- The surface on which a baby is changed, on a chest of drawers; it lies sunk between the sides.
- Datum: middle of the width, front edge, underside.
- Side boards' inner faces at x ±622. Their connector bolts reach 24 in, 9 above the datum: y 147 and 483 left, 99 and 483 right. Dowels reach 20 in: y 99 and 451 left, 131 and 451 right.
- Rear rim's face at y 510: bolts at x 0 and ±480, dowels at x ±240.
- Divider below, centred on x 204: bolts at y 99 and 483, dowels at y 131 and 451.
- Hollow corner posts: inner face 1 ahead of the datum, inner radius 32.
- Two wall brackets, 3 thick, underneath: screws 4 x 16 at x ±400, y 469 and 493.
- Load 110 N anywhere; damp wiping.
- 1,500 a year.

Nothing may show on the changing surface, so every fitting goes in from below or through an edge. The board is 18 mm MDF, 1,244 x 510 mm, routed and lacquered.

The longest bay, from left side to divider, is 817 mm. With 110 N in its middle the board sags about 2 mm and sees 110 x 817 / 4 / 27,540 = 0.8 MPa.

Cam bores of 15 mm lie 24 mm from the edges, where the bolt heads end. They are 13.5 mm deep from the underside and leave 4.5 mm below the surface. Bracket pilots go 14 mm in and leave 4 mm.

The front corners are rounded to 32 mm, like the inside of the posts, so the board nests there. Its edges are eased to 1 mm, which lets the lacquer hold and spares the pad.

CAD program (CadQuery, mm):

```python
"""Top.

The origin is the middle of the board: 255 behind the brief's datum and 9 above it.
Places of fittings are given in the cabinet, whose y starts 47 behind the datum.
"""

import cadquery as cq

WIDTH, DEPTH = 1280, 550
BOARD, THIN = 18, 15  # MDF of the body, and of door and drawers
PANEL = 3  # fibreboard of back and drawer bases
EASE = 1  # radius on the edges of lacquered boards
POST, POST_R = 66, 50
FRONT_W = 765
SIDE_GAP = 3
SETBACK = 4  # of top, divider and slides behind the fronts
SLIDE_INSET = 2  # keeps the slides clear of the post, and of the door however it is adjusted
BRACKET_T = 3
BRACKET_X = 400
BRACKET_HOLES = (46, 70)
WALL_GAP = 8
X_OUT = WIDTH / 2
X_IN, X_POST = X_OUT - BOARD, X_OUT - POST
X_DOOR = -X_POST + FRONT_W + 2 * SIDE_GAP  # the shut door's free edge
X_BAY = X_DOOR - SLIDE_INSET
X_DIV = X_BAY + BOARD / 2
Y_FRONTS = -POST + THIN  # inner face of drawer fronts and shut door
Y_EDGE, Y_BACK = Y_FRONTS + SETBACK, DEPTH - POST - PANEL
Y_RIM = Y_BACK - BOARD
CAM_D, CAM_SET, CAM_Y = 15, 24, (52, 436)
CAM_UNDER = 4.5
BOLT_HOLE = 8
BOLT_PILOT = 3.5
BOLT_L = 11
DOWEL_D, DOWEL_L, DOWEL_IN = 8, 30, 10
DOWEL_Y = (84, 404)
LEFT_CAM_Y, LEFT_DOWEL_Y = (100, CAM_Y[1]), (CAM_Y[0], DOWEL_Y[1])  # the left front cams lie clear of an upright batten below, which carries drawer slides
RIM_CAM_X, RIM_DOWEL_X = (-480, 0, 480), (-240, 240)
HEAVY_SCREW_L, HEAVY_SCREW_PILOT = 16, 2.5
TIP_ROOM = 1  # under screws, bolts, dowels and pins
HANDS = LEFT, RIGHT = -1, 1
TOP_Y = (Y_EDGE + Y_RIM) / 2
BRACKET_Y = Y_BACK + PANEL + WALL_GAP  # at the wall


def holes(face, points, d, depth):
    return face.pushPoints(points).circle(d / 2).extrude(depth)


def edge_holes(board, edge, cams, dowels, inward=1):
    """Bolt and dowel holes in the edge of a board."""
    board = board.cut(holes(edge, [(p, 0) for p in cams], BOLT_HOLE, inward * CAM_SET))
    return board.cut(holes(edge, [(p, 0) for p in dowels], DOWEL_D, inward * (DOWEL_L - DOWEL_IN + TIP_ROOM)))


top = (
    cq.Workplane("XY")
    .rect(2 * X_IN, Y_RIM - Y_EDGE)
    .extrude(BOARD / 2, both=True)
    .edges("|Z and <Y")
    .fillet(POST_R - BOARD)
    .faces("|Z")
    .edges()
    .fillet(EASE)
)

# Underside, with x and y measured in the cabinet
under = cq.Workplane("XY", origin=(0, -TOP_Y, -BOARD / 2))

# Cams, bolts and dowels of the sides and the rear rim
cam_places = [(x, Y_RIM - CAM_SET) for x in RIM_CAM_X]
for s in HANDS:
    cams, dowels = (LEFT_CAM_Y, LEFT_DOWEL_Y) if s == LEFT else (CAM_Y, DOWEL_Y)
    cam_places += [(s * (X_IN - CAM_SET), y) for y in cams]
    end = cq.Workplane("YZ", origin=(s * X_IN, -TOP_Y, 0))
    top = edge_holes(top, end, cams, dowels, -s)
rear = cq.Workplane("XZ", origin=(0, Y_RIM - TOP_Y, 0))
top = edge_holes(top, rear, RIM_CAM_X, RIM_DOWEL_X)
top = top.cut(holes(under, cam_places, CAM_D, BOARD / 2 + CAM_UNDER))

# Bolts and dowels of the divider
top = top.cut(holes(under, [(X_DIV, y) for y in CAM_Y], BOLT_PILOT, BOLT_L + TIP_ROOM))
top = top.cut(holes(under, [(X_DIV, y) for y in DOWEL_Y], DOWEL_D, DOWEL_IN + TIP_ROOM))

# Screws of the wall brackets, which pass through the bracket first
bracket_screws = [(s * BRACKET_X, BRACKET_Y - y) for s in HANDS for y in BRACKET_HOLES]
top = top.cut(holes(under, bracket_screws, HEAVY_SCREW_PILOT, HEAVY_SCREW_L + TIP_ROOM - BRACKET_T))

result = top
```
